Needed: a flap that closes the gap between a brush hood and the glass of a solar panel, so that the brush does not throw water out in front.

- The hood's front is a flat sheet, 1,234 mm wide, leaning 24 degrees from vertical. Its lower edge is 82 mm above the glass.
- It has five M5 threads in a row, 295 mm apart and centred, 18 mm up from that edge.
- A metal strip, 31 mm wide and as long as the hood, presses the flap on. It ends 3 mm above the hood's edge.
- Panel frames and clamps stand up to 8 mm above the glass. The flap should pass over them, and must yield if the brush is set lower.
- Sun, frost, water and mild detergent. 300 a year.

The flap has to stop spray yet give way when it touches something, so it is plain EPDM sheet, 2 mm thick. EPDM stands sun, frost and detergent. The outline is a rectangle, cut flat with its holes, and needs no mould.

It is 1,234 mm long to match the hood and 111 mm deep. Of that depth, 34 mm lies on the hood, level with the top of the clamping strip, and 77 mm hangs free below the hood's edge. At 24 degrees the free part, if it stayed straight, would drop 77 × cos 24° = 70 mm, which leaves 12 mm above the glass. Rubber this thin sags towards the vertical under its own weight, though: with a modulus of about 4 MPa the edge comes some 3 mm lower, to about 9 mm. That clears the 8 mm frames by only 1 mm, and a softer sheet may brush them, since hanging plumb it would be 82 − 77 = 5 mm above the glass. The edge then bends and passes over, as it does with the brush set lower. If it must never touch a frame, the free part has to be 4 mm shorter: 73 mm leaves 9 mm even when plumb.

Five 5.5 mm holes, 16 mm from the upper edge, fit the hood's threads. The strip spreads the clamping between them. The corners have a 2 mm radius.

CAD program (build123d, mm):

```python
"""Splash flap. x runs down the hood's front, whose lower edge is at x = 90; the face at z = 0 lies on the hood."""

from build123d import *

Z = Vector(0, 0, 1)
DOWN = (Align.CENTER, Align.CENTER, Align.MAX)


def on(face, points):
    return [face * Pos(u, v, 0) for u, v in points]


FLAT = Location()
CLEAR = {3: 3.4, 4: 4.5, 5: 5.5, 6: 6.6, 8: 9}
MODULE_Y = 617
FLAP_T = 2
FLAP = (56, 167)
FLAP_SCREWS = [(72, k * 295) for k in range(-2, 3)]


def outline(points, face=FLAT):
    """A sketch through (u, v) or (u, v, corner radius)."""
    with BuildSketch(Plane(face)) as sketch:
        Polygon(*[p[:2] for p in points], align=None)
        for u, v, radius in (p for p in points if len(p) == 3):
            fillet(sketch.vertices().sort_by_distance((u, v, 0))[0], radius)
    return sketch.sketch


def oblong(u0, u1, v0, v1, *radius):
    return [(u0, v0, *radius), (u1, v0, *radius), (u1, v1, *radius), (u0, v1, *radius)]


def holes(spots, d, depth):
    with Locations(*spots):
        Cylinder(d / 2, depth, align=DOWN, mode=Mode.SUBTRACT)


span = FLAP
t = FLAP_T
screws = FLAP_SCREWS

with BuildPart() as strip:
    extrude(outline(oblong(*span, -MODULE_Y, MODULE_Y, 2)), amount=t, dir=Z)
    holes(on(Pos(0, 0, t), screws), CLEAR[5], t)

result = strip.part
```
